In the side of a robot's wrist, spur gears pass the drive forward. The idlers among them turn on fixed posts; this is the post.

Heights are from the floor of the gear room, outward.
- The aluminium housing has a 12 mm H7 bore, 4 mm deep, with an M5 thread below it.
- The idler runs on a ball bearing, 12 × 32 × 10, which must lie from 1 to 11. Its inner ring is 18.4 mm across at the shoulder and stays still; its outer ring turns with the gear.
- A washer, 20 mm across with a 5.5 mm hole, goes on top.
- Tooth forces add up to 130 N sideways at peak.
- The room is greased and closed.
- Each wrist has three, so 1,200 a year.

With 130 N acting 6 mm above the floor, the post sees about 5 MPa, so its shape follows from locating the bearing. It is turned from C45 bar.

A spigot of 11.98 mm, 3.5 mm long, centres it in the bore and stops 0.5 mm short of the bottom. So the post seats on its collar and not on the spigot's end. The collar is 1 mm thick, which sets the bearing's height, and 17 mm across, so it touches only the inner ring.

Above it the 12 mm journal ends at 10.8, 0.2 mm below the bearing's top. One M5 screw through the 5.5 mm bore therefore clamps washer, inner ring, collar and housing in one stack, and the post needs no thread of its own.

CAD program (build123d, mm):

```python
"""Idler post. z points outward, and the floor of the gear room is at z = 56."""

import math
from collections import namedtuple
from build123d import *

LEAD_IN = 0.5
PLAY = 0.04
PITCH = {4: 0.7, 5: 0.8, 6: 1, 8: 1.25, 10: 1.5, 12: 1.75, 16: 2, 20: 2.5}
TAP_DRILL = {4: 3.3, 5: 4.2, 6: 5, 8: 6.8, 10: 8.5, 12: 10.2, 16: 14}
CLEAR = {4: 4.5, 5: 5.5, 6: 6.6, 8: 9, 10: 11, 12: 13.5, 16: 17.5, 20: 24}


def point(axis, level, at=(0, 0)):
    """The point at that level on an axis; at holds the other two coordinates in the order x, y, z."""
    u, v = at
    return Vector({"X": (level, u, v), "Y": (u, level, v), "Z": (u, v, level)}[axis])


def on(way, level, spots=((0, 0),), turn=0):
    """Planes on the face at that level, which looks along way ("+X" ... "-Z")."""
    return [Plane(point(way[1], level, at), point(way[1], 0, polar(2, [turn])[0]), point(way[1], int(way[0] + "1"))) for at in spots]


def polar(pcd, angles, about=(0, 0)):
    return [(about[0] + pcd / 2 * math.cos(math.radians(a)), about[1] + pcd / 2 * math.sin(math.radians(a))) for a in angles]


def corners(us, vs):
    return [(us[0], vs[0]), (us[1], vs[0]), (us[1], vs[1]), (us[0], vs[1])]


def outline(points, r=0):
    area = sum(a[0] * b[1] - a[1] * b[0] for a, b in zip(points, [*points[1:], points[0]]))
    with BuildSketch() as sketch:
        Polygon(*(points if area > 0 else points[::-1]), align=None)
        if r:
            fillet(sketch.vertices(), r)
    return sketch.sketch


def prism(axis, points, a, b, r=0, edge=0, mode=Mode.ADD):
    """An outline with corners of radius r, extruded from a to b along an axis; edge rounds both rims."""
    plane = {"X": Plane.YZ.offset(a), "Y": Plane.XZ.offset(-a), "Z": Plane.XY.offset(a)}[axis]
    with BuildPart() as part:
        extrude(plane * outline(points, r), b - a, dir=point(axis, 1))
        if edge:
            rims = part.edges().group_by(getattr(Axis, axis))
            fillet(rims[0] + rims[-1], edge)
    add(part.part, mode=mode)


def block(xs, ys, zs, r=0, mode=Mode.ADD):
    with BuildPart() as part:
        with Locations(tuple(sum(span) / 2 for span in (xs, ys, zs))):
            Box(*(span[1] - span[0] for span in (xs, ys, zs)))
        if r:
            fillet(part.edges(), r)
    add(part.part, mode=mode)


def barrel(axis, profile, at=(0, 0), r=0, mode=Mode.ADD):
    """A profile of (radius, level) revolved about an axis; r rounds its corners off the axis."""
    with BuildPart() as part:
        with BuildSketch(Plane.XZ) as sketch:
            Polygon(*profile, align=None)
            if r:
                fillet([v for v in sketch.vertices() if v.X > 0.1], r)
        revolve(axis=Axis.Z)
    add(on("+" + axis, 0, [at])[0].location * part.part, mode=mode)


def rod(axis, d, a, b, at=(0, 0), bore=0, r=0, mode=Mode.ADD):
    barrel(axis, corners((bore / 2, d / 2), (a, b)), at, r, mode)


def drill_depth(cut):
    """How deep the full diameter of the drill goes."""
    if cut.kind == "tap":
        return cut.depth + 3 * PITCH[cut.d] + (1 if cut.shape else 0)
    return cut.depth + (3 if cut.kind == "ream" else 0.5)


def tap_depth(cut):
    return cut.depth + (2 * PITCH[cut.d] if cut.shape else 0)


def cutter(cut):
    """What one cut takes away."""
    r, top, floor = cut.d / 2, cut.above, -cut.depth
    with BuildPart() as part:
        if cut.kind == "face":
            Box(*cut.shape, top, align=(Align.CENTER, Align.CENTER, Align.MIN))
        elif cut.kind == "pocket":
            prism("Z", cut.shape, floor, top, r)
        elif cut.kind == "slot":
            with BuildSketch():
                SlotOverall(cut.shape, cut.d)
            extrude(amount=floor)
        elif cut.kind == "groove":
            rod("Z", cut.d + cut.shape, floor, top, bore=cut.d - cut.shape)
        elif cut.kind == "mark":
            prism("X", [(0, floor), (top - floor, top), (floor - top, top)], -cut.shape / 2, cut.shape / 2)
        elif cut.kind == "seat" and cut.shape:
            barrel("Z", [(0, 0), (0, floor), (r, floor), (r, -cut.shape), (r + cut.shape, 0)])
        elif cut.kind in ("bore", "seat", "recess"):
            rod("Z", cut.d, floor, top)
        else:
            core, end = (TAP_DRILL[cut.d] / 2 if cut.kind == "tap" else r), -drill_depth(cut)
            thread = [(core, -tap_depth(cut)), (r, -tap_depth(cut))] if cut.kind == "tap" else []
            barrel("Z", [(0, 0), (0, end - core * math.tan(math.radians(20))), (core, end), *thread, (r, 0)])
    return part.part


def machine(cuts):
    """First the faces and pockets, then the bores, then the holes."""
    for kinds in (("face", "pocket"), ("bore", "seat", "slot", "groove"), ("drill", "tap", "ream", "recess", "mark")):
        tools = [(cutter(cut), cut.planes) for cut in cuts if cut.kind in kinds]
        if tools:
            add([plane.location * tool for tool, planes in tools for plane in planes], mode=Mode.SUBTRACT)


Turned = namedtuple("Turned", "start outside inside cuts teeth keyway", defaults=((), (), None, None))
PRESSURE_ANGLE, BACKLASH = 20, 0.05  # the flanks stay as they are cut, under a thin case, for want of a gear grinder


def contour(start, steps, side):
    """The (radius, z) corners of a stepped outside (side 1) or bore (side -1), with its edges broken."""
    raw, z = [], start
    for d, end, *taper in steps:
        raw += [p for p in ((d / 2, z), ((taper[0] if taper else d) / 2, end)) if p not in raw[-1:]]
        z = end
    raw, points = [(raw[0][0] - side * 9, start), *raw, (raw[-1][0] - side * 9, z)], []
    for (r0, z0), (r, z), (r1, z1) in zip(raw, raw[1:], raw[2:]):
        if z0 == z and r1 == r and side * (r - r0) > LEAD_IN and z1 - z > 1:
            points += [(r - side * LEAD_IN, z), (r, z + LEAD_IN)]
        elif z1 == z and r0 == r and side * (r - r1) > LEAD_IN and z - z0 > 1:
            points += [(r, z - LEAD_IN), (r - side * LEAD_IN, z)]
        else:
            points.append((r, z))
    return points


def gap_half_angle(module, count, radius):
    """Half the angle of the gap between two involute teeth at that radius."""
    pitch, pressure = module * count / 2, math.radians(PRESSURE_ANGLE)
    roll = math.acos(min(1, pitch * math.cos(pressure) / radius))
    return (math.pi * module / 2 + BACKLASH) / (2 * pitch) - (math.tan(pressure) - pressure) + math.tan(roll) - roll


def tooth_gaps(module, count):
    """All gaps of a spur gear that has a tooth on +x."""
    root, tip = module * (count / 2 - 1.25), module * (count / 2 + 1.1)
    foot = max(root, module * count / 2 * math.cos(math.radians(PRESSURE_ANGLE)))
    spot = lambda r, side: (r * math.cos(gap_half_angle(module, count, r)), side * r * math.sin(gap_half_angle(module, count, r)))
    with BuildSketch() as gap:
        with BuildLine():
            for side in (1, -1):
                ThreePointArc(spot(foot, side), spot((foot + tip) / 2, side), spot(tip, side))
                if foot > root:
                    Line(spot(root, side), spot(foot, side))
            Line(spot(root, 1), spot(root, -1))
            Line(spot(tip, 1), spot(tip, -1))
        make_face()
    with BuildSketch() as gaps:
        with PolarLocations(0, count, start_angle=180 / count):
            add(gap.sketch)
    return gaps.sketch


def keyway_top(bore, key):
    return bore / 2 - key.seat + key.h + 0.3


TRAIN_FLOOR = 56
CHEEK_FACE = 67
IDLER_POST = Turned(TRAIN_FLOOR - 3.5, [(12 - PLAY / 2, TRAIN_FLOOR), (17, TRAIN_FLOOR + 1), (12, CHEEK_FACE - 0.2)], [(CLEAR[5], CHEEK_FACE - 0.2)])
piece = IDLER_POST

end = piece.outside[-1][1]
inside = contour(piece.start, piece.inside, -1) if piece.inside else [(0, piece.start), (0, end)]
with BuildPart() as part:
    barrel("Z", contour(piece.start, piece.outside, 1) + inside[::-1])
    if piece.teeth:
        module, count, z0, z1 = piece.teeth
        extrude(Plane.XY.offset(z0) * tooth_gaps(module, count), z1 - z0, dir=(0, 0, 1), mode=Mode.SUBTRACT)
    if piece.keyway:
        key, bore = piece.keyway, min(step[0] for step in piece.inside)
        block((0, keyway_top(bore, key)), (-key.b / 2, key.b / 2), (piece.start, end), mode=Mode.SUBTRACT)
    machine(piece.cuts)

result = part.part
```
